This plate closes the board side of an SFP cage after everything else is inside, so it must go on straight from the board side without tools. It also grounds that side to board and panel.

Millimetres: x from the cage's rear, z from its roof, y from the centre.
- Port face at z 24.75, x 15.8 to 63.3; board at z 25.25.
- Cage sides: y 7.0 to 7.25, ending at z 24.45 up to x 57.1, then at z 25.0, with a seat at z 24.75, x 60.05 to 61.15.
- Pins 1.7 wide rise from the sides at x 19.2 plus four steps of 8.25.
- Ramped catches 1.5 wide, 0.32 proud, with free ends at z 21.61, x 24.9, 40.4 and 52.9.
- Connector: ledges at z 24.75 up to x 15.4, y 4.95 to 6.9; lugs 0.9 wide at y ±4.5 up to x 15.1, reaching the board.
- Plated 1.05 holes at (26.0, 1.2), (26.0, -4.3) and (53.8, -1.15).
- Panel cut-out 0.5 below the cage, near x 58.

Air holes: 3 at most. Yearly need: 300,000.

Nickel silver, 0.25 thick, gives springy fingers and bare contact, and a progressive die makes the whole plate. Two flanges fold down outside the cage's sides. Each has three windows that snap over the catches with about 0.04 of play. The folds are slotted 1.9 wide where the cage's pins come through.

Ahead of x 57 the plate runs between the sides, keeps them 14.0 apart and rests on them by two small tabs. At the rear it lies on the connector's ledges, notched round the lugs.

Only 0.25 lies between plate and board, so the ground legs are cut in the flat and turned up into their holes. Each is bowed to reach 0.67 from the hole's centre, where the wall is at 0.51 for the leg's corners, so it rubs one side with 0.16 of interference.

Three fingers, 0.86 proud, bridge the 0.5 gap to the panel. Five vents are 2.0 across.

CAD program (CadQuery, mm):

```python
"""Floor plate."""

from math import cos, radians, sin, tan
import cadquery as cq

T, R = 0.25, 0.3                        # shield sheet, and its inner radius for folds along the grain
FOLD, SQUARE = R + T, (90, R)
EDGE_R, SLIT = 0.12, 0.3                # punched corners; cut round a tab
ROOM = 0.25
LENGTH, HEIGHT = 63.3, 25.0
PORT_W = 14.0
HALF = PORT_W / 2 + T
SIDE_H = HEIGHT - FOLD
NICK_X, NICK_W = 59.8, 0.5              # nick in each side, where the floor lies between them
SEAT_X, SEAT_W = NICK_X + NICK_W / 2, 1.0  # a tab of the floor rests on the side next to it
FOLD_SLOT = 0.4                         # how far a slot through a fold runs into the plate
VENT_D = 2.0
VENT_X, VENT_STEP = 39.4, 4.0
FLOOR_VENTS = [(VENT_X + i * VENT_STEP, j * VENT_STEP) for i, j in ((0, 0), (1, 1), (1, -1), (-1, 1), (-1, -1))]
PIN_XS = [19.2 + 8.25 * i for i in range(5)]
PIN_SLOT = 1.9
PIN_SLOT_Z = 24.0
FINGER_X, FINGER_W, FINGER_PITCH = 61.9, 1.0, 3.65
FINGER = [(18, 1.0), 1.7, (-19, 5.5), 0.2]
FINGER_SLIT_L = 4.5
FINGER_YS = [FINGER_PITCH * i for i in (-1, 0, 1)]
CATCH_L = 1.3
WINDOW_W, WINDOW_L, WINDOW_PLAY = 1.9, 1.6, 0.03
FLOOR_CATCH_XS, FLOOR_CATCH_Z = (24.9, 40.4, 52.9), 22.9
FLOOR_X, FLANGE_END, FLANGE_Z = 14.8, 56.8, 21.4
LOBE_W, LOBE_Z = 3.4, 20.5
LEGS = [(26.4, 1.2, -1), (26.4, -4.3, 1), (54.2, -1.15, 1)]  # root x, y, and the side it bows to
LEG_W, LEG_SLIT, LEG_WINDOW_W = 0.66, 0.24, 1.5
LEG = [(-LEG_W / 2, 0), (0.5, 1.35, 1.5), (-LEG_W / 2, 2.6, EDGE_R), (0.05, 2.8, EDGE_R), (0.94, 1.35, 1.8), (LEG_W / 2, 0.2, 0.2), (LEG_W / 2, 0)]
LEG_WINDOW_L = 3.7                      # long enough to yield the whole leg
BODY_W = 9.9
WALL = 0.9
LUG_X = 15.1


def rounded(sketch, outline):
    """Draw an outline, with its corners rounded, on a workplane."""
    points = [cq.Vector(*corner[:2]) for corner in outline]
    for i, (point, (_, _, *radius)) in enumerate(zip(points, outline)):
        start = point
        if radius:
            back, on = ((other - point).normalized() for other in (points[i - 1], points[(i + 1) % len(points)]))
            half, r = back.getAngle(on) / 2, radius[0]
            start, end = point + back * (r / tan(half)), point + on * (r / tan(half))
            middle = point + (back + on).normalized() * (r / sin(half) - r)
        sketch = sketch.lineTo(start.x, start.y) if i else sketch.moveTo(start.x, start.y)
        if radius:
            sketch = sketch.threePointArc(middle, end)
    return sketch.close()


def moved(outline, du=0, dv=0, su=1, sv=1):
    """An outline, mirrored by su and sv and then shifted."""
    return [(du + su * u, dv + sv * v, *radius) for u, v, *radius in outline]


def box(u0, u1, v0, v1, *radius):
    return [(u0, v0, *radius), (u1, v0, *radius), (u1, v1, *radius), (u0, v1, *radius)]


def step(u, width, v, to, radius=0.1):
    """A tab or notch in an edge that runs along u at v."""
    return [(u + side * width / 2, level, radius) for side, level in ((-1, v), (-1, to), (1, to), (1, v))]


def turned(outline):
    return [(v, u, *radius) for u, v, *radius in outline]


def flat_length(section, t=T):
    return sum(radians(abs(s[0])) * (s[1] + t / 2) if isinstance(s, tuple) else s for s in section)


def bent(section, width, origin, along, toward, t=T):
    """A strip that leaves the origin one way; positive bends turn it toward the other."""
    u, v, angle, runs = 0, 0, 0, []
    for s in section:
        if isinstance(s, tuple):
            turn, r = radians(s[0]), (s[1] + t / 2) * (1 if s[0] > 0 else -1)
            cu, cv = u - r * sin(angle), v + r * cos(angle)
            stops = [(cu + r * sin(a), cv - r * cos(a), a) for a in (angle, angle + turn / 2, angle + turn)]
        else:
            stops = [(u, v, angle), (u + s * cos(angle), v + s * sin(angle), angle)]
        runs.append(stops)
        u, v, angle = stops[-1]

    def face(stops, side):
        return [(u - side * sin(a), v + side * cos(a)) for u, v, a in stops]

    strip = cq.Workplane(cq.Plane(origin, along, along.cross(toward))).moveTo(0, -t / 2)
    out = [face(stops, -t / 2) for stops in runs]
    home = [face(stops[::-1], t / 2) for stops in runs[::-1]]
    for points in [*out, [out[-1][-1], home[0][0]], *home]:
        strip = strip.threePointArc(*points[1:]) if len(points) == 3 else strip.lineTo(*points[1])
    return strip.close().extrude(width / 2, both=True)


FINGER_L = flat_length(FINGER)
FINGER_HALF = [(0, 0), (SLIT, 0, 0.14), (SLIT, SLIT, 0.14), (-FINGER_SLIT_L, SLIT, 0.14),
               (-FINGER_SLIT_L, 0, 0.14), (-FINGER_L - 0.2, 0)]
FINGER_CUT = moved(FINGER_HALF, FINGER_X, FINGER_W / 2) + moved(FINGER_HALF, FINGER_X, -FINGER_W / 2, sv=-1)[::-1]
FLANGE_EDGE = [(FLOOR_X, FLANGE_Z, EDGE_R), *[corner for x in FLOOR_CATCH_XS for corner in step(x, LOBE_W, FLANGE_Z, LOBE_Z, 0.2)],
               (FLANGE_END, FLANGE_Z, EDGE_R)]
FLOOR_REAR = turned(step((BODY_W - WALL) / 2, WALL + 2 * ROOM, FLOOR_X, LUG_X + ROOM))
FLOOR_NOSE = [(FLANGE_END, HALF - R - SLIT, 0.1), (FLANGE_END + SLIT, HALF - R - SLIT, 0.1), (FLANGE_END + SLIT, PORT_W / 2, 0.1),
              *step(SEAT_X + SEAT_W / 2, SEAT_W, PORT_W / 2, HALF), (LENGTH, PORT_W / 2)]
WINDOW = box(CATCH_L + WINDOW_PLAY - WINDOW_L, CATCH_L + WINDOW_PLAY, -WINDOW_W / 2, WINDOW_W / 2, EDGE_R)
FLOOR_WINDOWS = [moved(turned(WINDOW), x, FLOOR_CATCH_Z, sv=-1) for x in FLOOR_CATCH_XS]
LEG_FROM, LEG_TO = -LEG_W / 2 - LEG_SLIT, LEG_WINDOW_W - LEG_W / 2 - LEG_SLIT
LEG_WINDOW = [(0.2, LEG_W / 2, 0.1), (0.2, LEG_TO, 0.1), (-LEG_WINDOW_L, LEG_TO, EDGE_R),
              (-LEG_WINDOW_L, LEG_FROM, EDGE_R), (0.2, LEG_FROM, 0.1), (0.2, -LEG_W / 2, 0.1)]
X, Y, Z = cq.Vector(1, 0, 0), cq.Vector(0, 1, 0), cq.Vector(0, 0, 1)

level = HEIGHT - T / 2

# One flange, with its catch windows
sketch = rounded(cq.Workplane("XZ", origin=(0, -HALF, 0)), [(FLOOR_X, SIDE_H), *FLANGE_EDGE, (FLANGE_END, SIDE_H)])
for window in FLOOR_WINDOWS:
    sketch = rounded(sketch, window)
flange = sketch.extrude(T).union(
    bent([SQUARE], FLANGE_END - FLOOR_X, ((FLOOR_X + FLANGE_END) / 2, R - HALF, level), -Y, -Z)
)

# Plate
half = [*FLOOR_REAR, (FLOOR_X, HALF - R), (FLANGE_END, HALF - R), *FLOOR_NOSE]
sketch = rounded(cq.Workplane("XY", origin=(0, 0, HEIGHT - T)), half + moved(half, sv=-1)[::-1])
for y in FINGER_YS:
    sketch = rounded(sketch, moved(FINGER_CUT, 0, y))
for x, y, bow in LEGS:
    sketch = rounded(sketch, moved([(0, LEG_W / 2), *LEG_WINDOW, (0, -LEG_W / 2)], x, y, sv=bow))
plate = sketch.pushPoints(FLOOR_VENTS).circle(VENT_D / 2).extrude(T)
floor = plate.union(flange).union(flange.mirror("XZ"))

# Slots through the folds, for the shell's pins
floor = floor.cut(
    cq.Workplane("XY", origin=(0, 0, PIN_SLOT_Z))
    .pushPoints([(x, y) for x in PIN_XS for y in (-HALF, HALF)])
    .rect(PIN_SLOT, 2 * FOLD_SLOT)
    .extrude(HEIGHT - PIN_SLOT_Z)
)

for y in FINGER_YS:
    floor = floor.union(bent(FINGER, FINGER_W, (FINGER_X, y, level), -X, Z))
for x, y, bow in LEGS:
    leg = rounded(cq.Workplane("YZ", origin=(x - FOLD, 0, 0)), moved(LEG, y, HEIGHT + R, su=bow)).extrude(T)
    floor = floor.union(bent([SQUARE], LEG_W, (x, y, level), -X, Z)).union(leg)

result = floor
```
